The fixed body of a joint motor carries two Ø8 bearings and the stator, and passes about 9 W into an aluminium bracket, held by M2 screws entering 2 mm on an 18 mm circle at 0, 45, 135, 180, 225 and 315°; 20,000 are needed yearly. Down from the mounting face, the bearings fill 0.3 to 2.8 and 6.4 to 8.9 mm, the stator (bore 9.6, flat 4.6 from the axis at 90°) 4.1 to 9.7, its end turns start at 3.25 within Ø17, a spacer ring (Ø11.3, bore 9.7) reaches 2.4 beside wires within Ø15, and the Ø22 rotor starts at 3.7. At 270° the spacer's 6.6 x 1.5 pin block, centred at radius 5.75, rises to 1.6 under a 7.5 wide, 0.4 thick board at radius 4.4 to 9.9, whose 0.25 mm solder stays below the face, while a sensor cover centres on Ø21 x 1.

Heat and bearing alignment both favour one piece, so flange and tube are turned together from 6061-T6, with all three seats cut in one chucking. Milling and anodising follow.

The tube is 9.52 mm outside, leaving 0.08 for adhesive in the stator, and has a matching flat. Its bearing seats are 8.02 mm. A 7.4 mm shoulder between them touches only the outer rings.

The rim is 3.3 mm deep, which leaves 0.4 to the rotor. An 18 mm recess clears the end turns by 0.25. Inside it, a 15.2 mm channel leaves a 2.4 mm web, where the spacer stops.

The board's pocket is 7.6 wide and 1 deep, so the solder ends 0.3 under the face. It leaves only 0.34 mm of wall beside the upper bearing. A 7.2 x 2.4 window below admits the pin block.

Threads are tapped 2.6 mm deep in through core holes, with full thread to 2 mm.

CAD program (FreeCAD, mm):

```python
"""Base. Flange and bearing tube in one; the origin is the middle of the mounting face."""

import math

import FreeCAD as App
import Part
from FreeCAD import Vector

MOTOR_D = 22
FACE_Z = 13  # mounting face of the base, over the output face
EDGE = 0.15  # broken edges
BOND_PLAY = 0.02  # on the diameter of a bonded seat
THREAD_D = 2
THREAD_PITCH = 0.4
THREAD_MOUTH_D = 2.4
THREAD_L = 2  # full thread, as far as a screw may enter
TAP_L = THREAD_L + 1.5 * THREAD_PITCH  # with the lead of the bottoming tap
CORE_D = THREAD_D - THREAD_PITCH
CORE_L = 3.5  # drilled through the flange
THREAD_BOSS_H = 3  # metal under the mounting face at the threads
BEARING_D = 8
BEARING_W = 2.5
STACK_Z = 3.3
STATOR_BORE = 9.6
STATOR_FLAT = 4.6  # from the axis; clocks the stack
FLANGE_T = 3.3
STEP_D = 21  # centres the optional encoder cover
STEP_H = 1
MOUNT_CIRCLE = 18
MOUNT_ANGLES = (0, 45, 135, 180, 225, 315)
RECESS_D = 18  # room for the end turns, under the threads' ends
CHANNEL_D = 15.2  # deeper room for the crossovers and the leads, inside the threads
WEB_T = 2.4  # over the channel, where the terminal carrier stops
TUBE_PLAY = 0.08  # bond gap in the punched bore
TUBE_LEAD_IN = 0.25
TUBE_D = STATOR_BORE - TUBE_PLAY
TUBE_FLAT = STATOR_FLAT - TUBE_PLAY / 2
FOOT_D = 9.6  # of the tube, in the channel
BASE_H = FACE_Z - STACK_Z  # the tube ends flush with the stack
SEAT_D = BEARING_D + BOND_PLAY  # F7, for retaining compound
LAND_D = 7.4  # shoulder between the bearings
UPPER_SEAT = 2.8
POCKET_W = 7.6
POCKET_BACK = 4.35  # from the axis
POCKET_H = STEP_H  # level with the ledge, so that a 28 AWG lead, 0.8 over its insulation, lies under the face
POCKET_R = 1
WINDOW = (7.2, 2.4)  # under the board, for the carrier's block and the leads
WINDOW_Y = -6.05
WINDOW_R = 0.8
RING_D = 11.3  # the crossovers lie round it
RIM_H = 3.9  # of the rotor, over its output face; its shoulder under the lower bearing's shim is as high
SHIM_T = 0.2
LOWER_BEARING_Z = RIM_H + SHIM_T
LOWER_SEAT = LOWER_BEARING_Z + BEARING_W - (FACE_Z - BASE_H)  # from the tube's end


def polar(r, angle):
    return r * math.cos(math.radians(angle)), r * math.sin(math.radians(angle))


MOUNT_HOLES = [polar(MOUNT_CIRCLE / 2, a) for a in MOUNT_ANGLES]


def turned(points):
    """A solid of revolution about Z, from the (radius, z) points of its section."""
    section = [Vector(r, 0, z) for r, z in points]
    face = Part.Face(Part.makePolygon(section + section[:1]))
    return face.revolve(Vector(0, 0, 0), Vector(0, 0, 1), 360)


def rounded_box(width, length, depth, radius, y):
    """A box with rounded upright edges, from the mounting face downward; y is its low side."""
    box = Part.makeBox(width, length, depth, Vector(-width / 2, y, -depth))
    return box.makeFillet(radius, [e for e in box.Edges if e.BoundBox.ZLength > depth / 2])


def blind_thread():
    """The room of one M2 hole, from its mouth at the origin downward."""
    mouth, thread, core = THREAD_MOUTH_D / 2, THREAD_D / 2, CORE_D / 2
    return turned([(0, 0), (0, -CORE_L), (core, -CORE_L), (core, -TAP_L), (thread, -TAP_L), (thread, thread - mouth),
                   (mouth, 0)])


rim, step, tube, seat, land = MOTOR_D / 2, STEP_D / 2, TUBE_D / 2, SEAT_D / 2, LAND_D / 2
base = turned([
    (seat + EDGE, 0), (seat, -EDGE),
    (seat, -UPPER_SEAT), (land, -UPPER_SEAT),
    (land, LOWER_SEAT - BASE_H), (seat, LOWER_SEAT - BASE_H),
    (seat, TUBE_LEAD_IN - BASE_H), (seat + TUBE_LEAD_IN, -BASE_H),
    (tube - TUBE_LEAD_IN, -BASE_H), (tube, TUBE_LEAD_IN - BASE_H),
    (tube, -FLANGE_T),
    (rim - EDGE, -FLANGE_T), (rim, EDGE - FLANGE_T),
    (rim, -STEP_H - EDGE), (rim - EDGE, -STEP_H),
    (step, -STEP_H),
    (step, -EDGE), (step - EDGE, 0),
])

# Recess and channel over the end turns
for d, depth in ((RECESS_D, THREAD_BOSS_H), (CHANNEL_D, WEB_T)):
    bottom = Vector(0, 0, -FLANGE_T)
    room = Part.makeCylinder(d / 2, FLANGE_T - depth, bottom)
    foot = Part.makeCylinder(FOOT_D / 2, FLANGE_T - depth, bottom)
    base = base.cut(room.cut(foot))

# Flat that clocks the stack and the carrier
ring = Part.makeCylinder(RING_D / 2, BASE_H - WEB_T, Vector(0, 0, -BASE_H))
beyond_flat = Part.makeBox(RING_D, RING_D, BASE_H - WEB_T, Vector(-RING_D / 2, TUBE_FLAT, -BASE_H))
base = base.cut(ring.common(beyond_flat))

# Pocket for the terminal board, which runs out at the edge of the face
base = base.cut(rounded_box(POCKET_W, rim, POCKET_H, POCKET_R, -POCKET_BACK - rim))

# Window from the pocket into the channel
base = base.cut(rounded_box(*WINDOW, THREAD_BOSS_H, WINDOW_R, WINDOW_Y - WINDOW[1] / 2))

for x, y in MOUNT_HOLES:
    base = base.cut(blind_thread().translated(Vector(x, y, 0)))

result = base.removeSplitter()
Part.show(result)
```
